This is the housing over a robot vacuum's brush roller. It guides dirt backward into the bin and carries the roller at both ends.

Datums: roller axis, 20 mm above the ground; robot centreline. The roller sweeps 41.6 mm across. Its idle end runs in a block 12 mm square, 78 to 85 mm left of centre, which goes in and out from below; the roller guard, clipped under the chassis floor, holds it up. At the right, 76 mm from centre, a gear case bolts on with 2.2 mm screws at two points: 18 mm behind and 18 above the axis, and 25.6 ahead and 3 below.

The tray stands on the chassis floor, at 12.5 mm, over holes for 2.9 mm screws 27 mm ahead of the axis, 29 either side of centre, and 27 behind, 63 either side. The bin's inlet is 70 x 14 mm, centred 33 mm up; its 80 x 23 mm foam seal needs a flat face 32.8 mm behind the axis. Stay below 48 mm there.

A jammed roller gives 0.2 N m. Yearly need: 100,000.

One moulding has to hold the roller's two ends in line and keep the air path tight, so I make tunnel, throat and bearing pocket in one piece of ABS.

The tunnel's inner radius is 21.5 mm, 0.7 mm outside the sweep: close enough that the roller throws dirt on and doesn't carry it round. Walls are 2.5 mm. The throat leaves at the back with 70.3 x 14.3 mm and ends in a flange 84 mm wide, so the foam is backed all round.

At the left a pocket takes the bearing block from below. It is 12.4 mm wide at the mouth and narrows with the draft, so the block centres as it goes up. The right end is open for the gear case. Its two screws are 48 mm apart, so 0.2 N m loads each with only about 4 N, and 1.7 mm pilots 7 mm deep are ample.

Four 7 mm bosses take the floor screws. The tray draws downward; slides form the throat and the gear case's face.

The part in FreeCAD (millimetres):

```python
"""Roller tray. x runs forward from the robot's centre, y left, z up from the ground; the roller's axis is at x = -32, z = 20."""

import math
import FreeCAD as App
import Part
from FreeCAD import Vector

WALL, DRAFT = 2.5, 0.6
PILOT = 2.3
BOSS = 6.4
SMALL_PILOT = 1.7
HANDS = (1, -1)  # left, right
UNDER = 10  # the chassis's underside, above the ground
FLOOR = UNDER + WALL
ROLLER_X = -32
ROLLER_Z = 20
TUNNEL_R = 21.5
TUNNEL_HALF = 76
BLOCK, BLOCK_Z, BLOCK_L = 12, -154, 7
ROLLER_CASE_SCREWS = [(-18, 18), (25.6, -3)]
TRAY_SCREWS = [(x, hand * y) for x, y in ((-5, 29), (-59, 63)) for hand in HANDS]
THROAT_W, THROAT_H, THROAT_Z, PORT_X = 70, 14, 33, -65.2


def polar(r, angle, about=(0, 0)):
    return about[0] + r * math.cos(math.radians(angle)), about[1] + r * math.sin(math.radians(angle))


def narrowing(length):
    """What the draft takes off each side over a length."""
    return length * math.tan(math.radians(DRAFT))


def rect(x0, x1, y0, y1, z, r=0):
    """A rectangular wire at height z, with its corners rounded by r."""
    if not r:
        corners = [(x0, y0), (x1, y0), (x1, y1), (x0, y1), (x0, y0)]
        return Part.makePolygon([Vector(x, y, z) for x, y in corners])
    centres = [(x1 - r, y1 - r, 0), (x0 + r, y1 - r, 90), (x0 + r, y0 + r, 180), (x1 - r, y0 + r, 270)]
    arcs = [Part.Arc(*[Vector(*polar(r, start + turn, (x, y)), z) for turn in (0, 45, 90)]) for x, y, start in centres]
    edges = []
    for arc, following in zip(arcs, arcs[1:] + arcs[:1]):
        edges += [arc.toShape(), Part.LineSegment(arc.EndPoint, following.StartPoint).toShape()]
    return Part.Wire(edges)


def prism(x0, x1, y0, y1, z0, z1, r=0):
    """The rectangle extruded from z0 up to z1, narrowing by the draft."""
    d = narrowing(z1 - z0)
    top = rect(x0 + d, x1 - d, y0 + d, y1 - d, z1, r - d if r else 0)
    return Part.makeLoft([rect(x0, x1, y0, y1, z0, r), top], True, True)


def bore(d, depth, at, way, lead=0.3):
    """A hole from its mouth, which has a lead-in. It tapers, and has its size at the middle."""
    taper = narrowing(depth / 2)
    r = d / 2 + taper
    mouth = Part.makeCone(r + lead, r, lead, at, way)
    return mouth.fuse(Part.makeCone(r, d / 2 - taper, depth - lead, at + way * lead, way))


def tunnel_section(r):
    """The tunnel's arch at the roller's right end, down to the chassis floor."""
    def point(x, z):
        return Vector(ROLLER_X + x, -TUNNEL_HALF, ROLLER_Z + z)

    low, foot = FLOOR - ROLLER_Z, polar(r, 2)
    right, left = point(*foot), point(-foot[0], foot[1])
    arc = Part.Arc(right, point(0, r), left).toShape()
    base = Part.makePolygon([left, point(-r - 0.3, low), point(r + 0.3, low), right])
    return Part.Face(Part.Wire([arc] + base.Edges))


def tunnel(r, end):
    arch = tunnel_section(r).extrude(Vector(0, 2 * TUNNEL_HALF + 10, 0))
    return arch.common(prism(-80, 20, -90, end, FLOOR, 60))


def throat_bore():
    w, h = (THROAT_W + 0.3) / 2, (THROAT_H + 0.3) / 2
    solid = prism(-w, w, THROAT_Z - h, THROAT_Z + h, PORT_X - 1, ROLLER_X - 2, 4)
    # drawn in y and z, along x
    along_x = App.Placement(Vector(0, 0, 0), App.Rotation(Vector(1, 1, 1), 120))
    return solid.transformed(along_x.toMatrix())


half, end = THROAT_W / 2 + WALL + 0.3, BLOCK_L - BLOCK_Z - TUNNEL_HALF
body = tunnel(TUNNEL_R + WALL, TUNNEL_HALF + WALL)

# Throat with the flange of its seal, and the pocket of the roller's bearing block
pads = [
    prism(PORT_X + 1, ROLLER_X, -half, half, FLOOR, THROAT_Z + THROAT_H / 2 + WALL),
    prism(PORT_X + 0.2, PORT_X + 2.6, -42, 42, FLOOR, 46),
    prism(ROLLER_X - 8.4, ROLLER_X + 8.4, TUNNEL_HALF, end + 2.5, FLOOR, ROLLER_Z + BLOCK / 2 + WALL),
]
boss_r = (BOSS + 0.6) / 2
for x, y in TRAY_SCREWS:
    pads.append(Part.makeCone(boss_r, boss_r - narrowing(9.5), 9.5, Vector(x, y, FLOOR)))
inside = Part.makeBox(100, TUNNEL_HALF, 60 - FLOOR, Vector(-80, -TUNNEL_HALF, FLOOR))
for x, y in ROLLER_CASE_SCREWS:
    boss = prism(ROLLER_X + x - 2.5, ROLLER_X + x + 2.5, -TUNNEL_HALF - 1, -TUNNEL_HALF + 9, FLOOR, ROLLER_Z + y + 2.3)
    pads.append(boss.common(inside))
for pad in pads:
    body = body.fuse(pad).removeSplitter()

pockets = [
    tunnel(TUNNEL_R, TUNNEL_HALF),
    throat_bore(),
    prism(PORT_X + 2.6, ROLLER_X - TUNNEL_R - WALL - 0.2, WALL - half, half - WALL, FLOOR, THROAT_Z - THROAT_H / 2 - WALL),
    prism(ROLLER_X - BLOCK / 2 - 0.2, ROLLER_X + BLOCK / 2 + 0.2, TUNNEL_HALF - 2, end + 0.3, FLOOR, ROLLER_Z + BLOCK / 2),
]
pockets += [bore(PILOT, 8, Vector(x, y, FLOOR), Vector(0, 0, 1)) for x, y in TRAY_SCREWS]
pockets += [bore(SMALL_PILOT, 7, Vector(ROLLER_X + x, -TUNNEL_HALF, ROLLER_Z + y), Vector(0, 1, 0)) for x, y in ROLLER_CASE_SCREWS]
for pocket in pockets:
    body = body.cut(pocket)

result = body.removeSplitter()
Part.show(result)
```
